A laboratory sampler's beam stands on two legs. This part joins the left leg to the deck of the cabinet below.

Datum: X = 0 at the leg's inner face, Y = 0 at its front edge, Z = 0 on the deck.

- The leg is 58 mm wide and takes four M6 bolts from outside, at Y 11 and 47, Z 19 and 59.
- The deck is 1.5 mm sheet. It is free from Y 31 to 200 and X 0 to 75.
- From Y 0 to 29 a plastic cover stands at X 5.5.
- Behind Y 62 a cover flange comes down to Z 52.
- Load: 150 N down, and 30 N sideways (along X) at 300 mm above the deck.
- Indoor use; 200 a year.

The leg's front half has only 5.5 mm beside it, while the deck is free further back. So I make an angle whose upright runs forward past its own foot. Sheet of 4.76 mm fits the gap and holds an M6 thread.

The foot is 98 mm long and 44 mm wide, with four M5 clearance holes that spread the load over the thin deck. Behind the leg the upright drops to 23 mm high, below the cover flange.

The sideways load gives 30 x 300 = 9,000 N mm. If only the 24 mm of bend directly under the leg carried it, the stress would be 9,000 x 6 / (24 x 4.76²) = 99 MPa. The weight, about 12 mm outside the bend, adds some 20 MPa. Cold-rolled DC01 ends at 3 mm, so the sheet is DD11, its hot-rolled counterpart. Together the stresses stay below its yield of 170 MPa.

It is laser-cut and folded. The holes are drilled and tapped after folding, so that the bend can't shift them. Tumbling breaks the edges, and zinc keeps off rust.

The part in CadQuery (millimetres):

```python
"""Leg bracket.

Drawn in the cabinet's coordinates: the brief's datum lies at X 1.52, Y 268, Z 417.
"""

import cadquery as cq


def grid(us, vs):
    return [(u, v) for u in us for v in vs]


def inset(span, by):
    return span[0] + by, span[1] - by


STEEL = 1.52
HEAVY_PLATE = 4.76
CLEARANCE = {5: 5.5}
DECK_Z = 417
BEAM = (-65, 250, 658)
LEG_POST = (18, 76)
LEG_BOLTS = grid((29, 65), (-222, -182))
LEG_YS = tuple(BEAM[1] + y for y in LEG_POST)
MOUNT_TOP = 486
BRACKET_YS = (302, 400)
BRACKET_REACH = 44
BRACKET_TOP = 440

front, rear = BRACKET_YS
web = (STEEL, STEEL + HEAVY_PLATE)
bend = 2 * HEAVY_PLATE

# Sheet bent to an inside radius of one thickness
angle = (
    cq.Workplane("XZ", origin=(0, rear, 0))
    .moveTo(web[0], BRACKET_TOP)
    .lineTo(web[0], DECK_Z + bend)
    .tangentArcPoint((STEEL + bend, DECK_Z), relative=False)
    .lineTo(STEEL + BRACKET_REACH, DECK_Z)
    .lineTo(STEEL + BRACKET_REACH, DECK_Z + HEAVY_PLATE)
    .lineTo(STEEL + bend, DECK_Z + HEAVY_PLATE)
    .tangentArcPoint((web[1], DECK_Z + bend), relative=False)
    .lineTo(web[1], BRACKET_TOP)
    .close()
    .extrude(rear - front)
)

# Mount for the leg, in the plane of the web
mount_bottom = DECK_Z + bend + 1
mount = (
    cq.Workplane("XY", origin=(STEEL, LEG_YS[0], mount_bottom))
    .box(HEAVY_PLATE, LEG_YS[1] - LEG_YS[0], MOUNT_TOP - mount_bottom, centered=False)
    .edges("|X and >Z")
    .fillet(4)
)

bracket = angle.union(mount)

# Clearance holes for the M5 deck screws
bracket = (
    bracket.copyWorkplane(cq.Workplane("XY", origin=(0, 0, DECK_Z + HEAVY_PLATE)))
    .pushPoints(grid((19, 37), inset(BRACKET_YS, 10)))
    .hole(CLEARANCE[5])
)

# Tapped M6 holes for the leg bolts
bracket = (
    bracket.copyWorkplane(cq.Workplane("YZ", origin=(web[1], BEAM[1], BEAM[2])))
    .pushPoints(LEG_BOLTS)
    .hole(6)
)

result = bracket
```
